This is the fixed core of a jet-and-fog nozzle for 390 l/min at 5 bar. Measure forward from the mounting plate. A 46.95 mm spigot with an O-ring sticks out by 9 mm, and four M6 screws on a 66 mm circle come from the front. A baffle spreads the water: its 90° cone grows from 18 mm diameter at 128 mm to 38 mm at 138. Its stem hangs on a knurled 44.06 mm spider, 8 mm thick, to be pressed in at 98 mm from behind. A sleeve of 55.6 mm bore slides outside by 18 mm; its bore spans 18 to 138 mm when back. An actuator pushes it with up to 250 N, 70 mm off the axis. Water must not escape between the two. Recoil reaches 300 N, and 20 are made yearly.

The flow sets the mouth. At 5 bar water runs at 31.6 m/s, so 390 l/min needs about 206 mm². A 34 mm throat that flares at 45°, parallel to the baffle, leaves a gap of 2.1 mm and some 216 mm², which allows for losses.

The off-centre push tilts the sleeve. Two grooves hold PTFE guide rings 91 mm apart, so each bears 250 × 70 / 91 = 192 N. Both stay under the sleeve over the whole stroke. The body is 55 mm across, 0.3 mm clear of the sleeve, and an O-ring groove just behind the front ring keeps water in.

Inside, the 47 mm socket runs on to 93 mm, so the spider passes freely before it meets its 44 mm seat. The thinnest wall, 2.75 mm under the rear guide, sees only about 5 MPa. An 80 × 8 mm flange takes the screws. I turn it from 6061 bar and anodise it. The rings lie still in its grooves and the sleeve's bore runs over them, so that bore is the face to hard anodise.

The part in CadQuery (millimetres):

```python
"""Nozzle body. z points forward, and the front of the mounting plate is at z = 95."""

import math
import cadquery as cq

CLEAR = {3: 3.4, 4: 4.5, 5: 5.5, 6: 6.6, 8: 9}  # clearance holes, ISO 273
LEAD_IN = 0.5
WATER_BORE = 40
SPIGOT_D = 47
THICK_GROOVE = (2.4, 4)
TURNING_GROOVE = 2.6  # a seal of 3 cord that turns, slides or floats is squeezed less
TIE_PCD = 66
BULKHEAD_Z = 95
NOZZLE_D = 55
NOZZLE_END = 233
NOZZLE_FLANGE = (80, 8)
SPIDER_D = 44
SPIDER_Z = 193
SPIDER_T = 8
THROAT_D = 34
SLEEVE_BORE = 55.6
GUIDE_RING, GUIDE_RING_ZS = (52.5, 55.5, 6), (133, 224)  # two PTFE rings guide the sleeve against its one-sided drive


def groove(d, root, z, width):
    """A groove in diameter d, from z on by width."""
    return [(d, z), (root, z), (root, z + width), (d, z + width)]


C = LEAD_IN
NOZZLE_RING_Z = NOZZLE_END - 14
NOZZLE_OUTLINE = [(NOZZLE_FLANGE[0], BULKHEAD_Z, C), (NOZZLE_FLANGE[0], BULKHEAD_Z + NOZZLE_FLANGE[1], C), (NOZZLE_D, BULKHEAD_Z + NOZZLE_FLANGE[1]),
                  *groove(NOZZLE_D, GUIDE_RING[0], GUIDE_RING_ZS[0] - 0.1, GUIDE_RING[2] + 0.2), *groove(NOZZLE_D, SLEEVE_BORE - 2 * TURNING_GROOVE, NOZZLE_RING_Z - THICK_GROOVE[1] / 2, THICK_GROOVE[1]),
                  *groove(NOZZLE_D, GUIDE_RING[0], GUIDE_RING_ZS[1] - 0.1, GUIDE_RING[2] + 0.2), (NOZZLE_D, NOZZLE_END, 1), (44, NOZZLE_END), (THROAT_D, NOZZLE_END - 5), (THROAT_D, NOZZLE_END - 7),
                  (WATER_BORE, NOZZLE_END - 17), (WATER_BORE, SPIDER_Z + SPIDER_T), (SPIDER_D, SPIDER_Z + SPIDER_T), (SPIDER_D, SPIDER_Z), (SPIGOT_D, SPIDER_Z - 5), (SPIGOT_D, BULKHEAD_Z, 1)]


def corners(outline):
    """An outline as (radius, z) corners, its chamfers written out."""
    points, out = [cq.Vector(p[0] / 2, p[1]) for p in outline], []
    for k, p in enumerate(points):
        ends = [p + (points[j % len(points)] - p).normalized() * outline[k][2] for j in (k - 1, k + 1)] if len(outline[k]) > 2 else [p]
        out += [(q.x, q.y) for q in ends]
    return out


def ring_of(diameter, count=4, start=45, span=360):
    return [(diameter / 2 * math.cos(a), diameter / 2 * math.sin(a)) for a in (math.radians(start + k * span / count) for k in range(count))]


result = (
    cq.Workplane("XZ")
    .polyline(corners(NOZZLE_OUTLINE))
    .close()
    .revolve(360, (0, 0, 0), (0, 1, 0))
    .faces("<Z")
    .workplane(origin=(0, 0, BULKHEAD_Z))
    .pushPoints(ring_of(TIE_PCD, start=0))
    .hole(CLEAR[6])
)
```
